Behind a crawler's camera head is a carrier with a wire room that is open at the back. We need the part that closes it, takes the cable's socket and hangs the carrier on the two upper lift links.

Heights are from the head's roll axis, depths backward from the joint face.

- Carrier: wire room 41 mm wide, 74 to 106 up, corners 8.5. M4 threads at 72 and 107 up, 26.5 to each side, and one at 113.5 up in the middle.
- Links: they swing 48 degrees on 10 mm pins held by M6 screws, 12 deep and 95 up. Their bushes begin 32.1 mm from the centreline.
- Socket: M16 × 1.5, thread 13 long, hexagon 20 across flats, 96 up in the middle, facing back.

With the head's weight doubled for bumps, each pin is pulled back with about 150 N. Sewage outside, 0.5 bar of gas inside. Make 100 a year.

The pins decide the thickness. Their 10 mm holes lie 12 mm from the joint, so a 20 mm plate keeps 3 mm of metal behind them, and 1.5 mm at the chamfered edge. I mill it from 6061 and anodise it, 64 mm wide to stay just inside the link bushes, and 66 to 118 mm up.

Each flank has a 10 mm pilot, 3 mm deep, in front of a blind M6 thread. The pilot takes the side load, and the blind end keeps the gas in.

A 1.5 mm O-ring runs round the wire room in a groove in the joint face, with all five M4 screws outside it. Through 20 mm of plate those screws would be long, so their heads sit on 6 mm floors, in notches open to the sides or the top where a cutter gets in easily.

The socket's M16 thread runs through the back 14 mm. Ahead of it the hole opens to 19 mm, which gives room for the soldered wires.

The model, in CadQuery:

```python
"""Carrier cap. In the carrier's y and z, from the joint face."""

import cadquery as cq

LEFT, RIGHT = -1, 1
SIDES = (LEFT, RIGHT)
PITCH = {2: 0.4, 2.5: 0.45, 3: 0.5, 4: 0.7, 5: 0.8, 6: 1, 8: 1.25, 10: 1.5}
CORE = {2: 1.6, 2.5: 2.05, 3: 2.5, 4: 3.3, 5: 4.2, 6: 5, 8: 6.8, 10: 8.5}
CLEAR = {2: 2.4, 2.5: 2.9, 3: 3.4, 4: 4.5, 5: 5.5, 6: 6.6}
GROOVE = {2: (1.5, 2.7, 1.5), 1.5: (1.2, 2.1, 1.1)}  # O-ring cord: land beside the room, width, depth
UPPER_PIVOT = (110, 208)
LINK = (-337, -3)
NARROW_Y = 32
CARRIER_X, ROLL_Z = -275, 110
CARRIER_BACK = 36
CAP_T = 20
POD_Y = 52
POD_Z = (68, 118)
CAP_SCREWS, PLUG_Z = [(s * 26.5, z) for z in (72, 107) for s in SIDES] + [(0, 113.5)], 96


def symmetric(*half):
    """A plate of the cap's thickness, from the right half of its outline."""
    points = [*half, *[(-y, z) for y, z in reversed(half)]]
    return cq.Workplane("YZ").polyline(points).close().extrude(CAP_T)


def carrier_room(grow=0):
    return cq.Sketch().rect(41 + 2 * grow, 32 + 2 * grow).vertices().fillet(8.5 + grow)


def front_pivot(pivot):
    """A link's front pivot in the carrier's x and z."""
    return pivot[0] + LINK[0] - CARRIER_X, pivot[1] + LINK[1] - ROLL_Z


px, pz = front_pivot(UPPER_PIVOT)

pod = symmetric((POD_Y, 50), (POD_Y, 94), (27, POD_Z[1])).edges("|X and >Z").fillet(25)
p = (
    symmetric((NARROW_Y, 66), (NARROW_Y, 108.5), (NARROW_Y - 8, POD_Z[1] + 2))
    .edges("|X and <Z")
    .fillet(4)
    .intersect(pod)
    .faces(">X")
    .edges()
    .chamfer(1.5)
)

# An O-ring groove round the carrier's room, sunk into the joint face
land, width, depth = GROOVE[1.5]
room = cq.Workplane("YZ", origin=(0, 0, 90))
groove = room.placeSketch(carrier_room(land + width)).extrude(depth)
island = cq.Workplane("YZ", origin=(0, 0, 90)).placeSketch(carrier_room(land)).extrude(depth)
p = p.cut(groove.cut(island))

# The room of each screw's head, open to the nearer side, or to the top
head = 8.4
for y, z in CAP_SCREWS:
    centre, angle = ((y + 6 * y / abs(y), z), 0) if y else ((0, z + 6), 90)
    notch = cq.Workplane("YZ", origin=(6, 0, 0)).center(*centre).slot2D(head + 12, head, angle)
    p = p.cut(notch.extrude(CAP_T - 6))
p = p.cut(cq.Workplane("YZ").pushPoints(CAP_SCREWS).circle(CLEAR[4] / 2).extrude(6))

# M16 x 1.5 for the cable's socket
p = p.cut(cq.Workplane("YZ", origin=(0, 0, PLUG_Z)).circle(19 / 2).extrude(6))
p = p.cut(cq.Workplane("YZ", origin=(0, 0, PLUG_Z)).circle(16 / 2).extrude(CAP_T))

# Pilot and blind thread for a pivot pin on each side, with the tap drill's run-out
run_out = round(1.6 * PITCH[6] + 0.05, 1)
for d, deep in ((10, 3), (6, 14), (CORE[6], 14 + run_out)):
    bore = cq.Workplane("XZ", origin=(px - CARRIER_BACK, NARROW_Y, pz)).circle(d / 2).extrude(deep)
    p = p.cut(bore).cut(bore.mirror("XZ"))

result = p
```
